- Joins a robot's wrist-pitch motor to the tool-roll motor ahead of it.
- Datum: pitch axis centre; x along that axis, z toward the tool.
- Driven disc: face at x 19, 20 mm across, with four M3 threads on a 14 mm circle, at 45° to z, and an 8 mm centre recess. A free-turning disc with the same threads has its face at x −19. Until the glue in its bearing sets, it can shift 0.5 mm either way along x, and so gives way to the fork. The fork must slide over both from the side, then be centred on the driven one.
- Pitch motor's case: 30 mm long in x, 28 mm wide, from 14 mm ahead of the axis to 28 mm behind. The fork swings from −90° to +120° round it.
- Roll motor: back face at z 28, M3 threads at x 10 and −12.5, y ±10, and a 5 mm pilot 2.9 mm long.
- A cover is screwed to the right leg at y ±8, z 15.
- Load: 3.1 N m peak about x.
- 200 a year.

Two discs 38 mm apart and a motor across the end call for a U. I laser-cut it from 3.04 mm 5052 sheet and bend it twice with a 3.2 mm inside radius; a milled U would waste most of its block.

The web runs from z 24.96 to 28, where the motor sits. It is thick enough to hide the motor's 2.9 mm pilot. The screw heads reach x 15.4 and the flat ends at 15.8, so they lie clear of the bend. The holes for these screws come as near as 1.6 mm to a bend and would be pulled oval if cut in the flat sheet, so all four are drilled after bending.

The fork is 27 mm wide. Folded to 120°, the web's edge passes the motor's case with 0.9 mm to spare, and the screw heads on it with 0.5 mm, so it can't be much wider. The legs narrow to ears of 10.5 mm radius.

The right leg has an 8 mm reamed hole. A plug slips through it into the disc's recess once the fork is in place. Two M2.5 threads there take the cover.

At those threads, the driven leg is 25.1 mm wide and keeps a section modulus of about 242 mm³: 3,100 / 242 = 13 MPa. On its way to that leg the torque twists the web, which is stressed more: 3 × 3,100 / (27 × 3.04²) = 37 MPa in shear, a third of the 110 MPa or so at which 5052-H32 yields in shear.

The model, in CadQuery:

```python
"""Wrist fork."""

import cadquery as cq

SIDES = (-1, 1)
WRIST_LENGTH = 62
SHEET_T = 3.04
BEND_R = 3.2
CLEAR = {2: 2.4, 2.5: 2.9, 3: 3.4, 4: 4.5, 6: 6.6}

# the small servo
height, horn_h = 30, 4
circle, count = 14, 4
rows, row_y = (10, -12.5, -24), 10
boss = 5

PILOT_FREE = 8  # the centring plug's reamed hole in the forks, where it slips in last
CHEEK_SCREW, CHEEK_THREAD = (8, 15), 2.5  # y and z of the covers' side screws

gap = height / 2 + horn_h
web = WRIST_LENGTH - horn_h - height - SHEET_T
ear, half = 10.5, 13.5
outer, back = gap + SHEET_T, web + SHEET_T
knee = web - BEND_R


def bent_block(half_width, low, high, radius):
    """A block along Y with its two upper edges rounded."""
    return (
        cq.Workplane("XY", origin=(0, 0, low))
        .box(2 * half_width, 40, high - low, centered=(True, True, False))
        .edges("|Y and >Z")
        .fillet(radius)
    )


# A leg in y and z, from its ear to end.
leg = (
    cq.Workplane("YZ")
    .moveTo(-ear, 0)
    .threePointArc((0, -ear), (ear, 0))
    .lineTo(half, knee)
    .lineTo(half, back + 1)
    .lineTo(-half, back + 1)
    .lineTo(-half, knee)
    .close()
    .extrude(outer + 1, both=True)
)

fork = (
    bent_block(outer, -ear - 1, back, BEND_R + SHEET_T)
    .cut(bent_block(gap, -ear - 2, web, BEND_R))
    .intersect(leg)
)

# horn screws, through both legs
horn_holes = (
    cq.Workplane("YZ")
    .polarArray(circle / 2, 180 / count, 360, count)
    .circle(CLEAR[3] / 2)
    .extrude(outer + 1, both=True)
)
cheek_holes = (
    cq.Workplane("YZ")
    .pushPoints([(t * CHEEK_SCREW[0], CHEEK_SCREW[1]) for t in SIDES])
    .circle(CHEEK_THREAD / 2)
    .extrude(outer + 1)
)
axle_hole = cq.Workplane("YZ").circle(6 / 2).extrude(-outer - 1)
pilot_hole = cq.Workplane("YZ").circle(PILOT_FREE / 2).extrude(outer + 1)

web_plane = cq.Workplane("XY", origin=(0, 0, web - 1))
boss_hole = web_plane.circle((boss + 0.1) / 2).extrude(SHEET_T + 2)
web_holes = (
    web_plane
    .pushPoints([(x, s * row_y) for x in rows[:2] for s in SIDES])
    .circle(CLEAR[3] / 2)
    .extrude(SHEET_T + 2)
)

result = (
    fork
    .cut(horn_holes)
    .cut(cheek_holes)
    .cut(axle_hole)
    .cut(pilot_hole)
    .cut(boss_hole)
    .cut(web_holes)
)
```
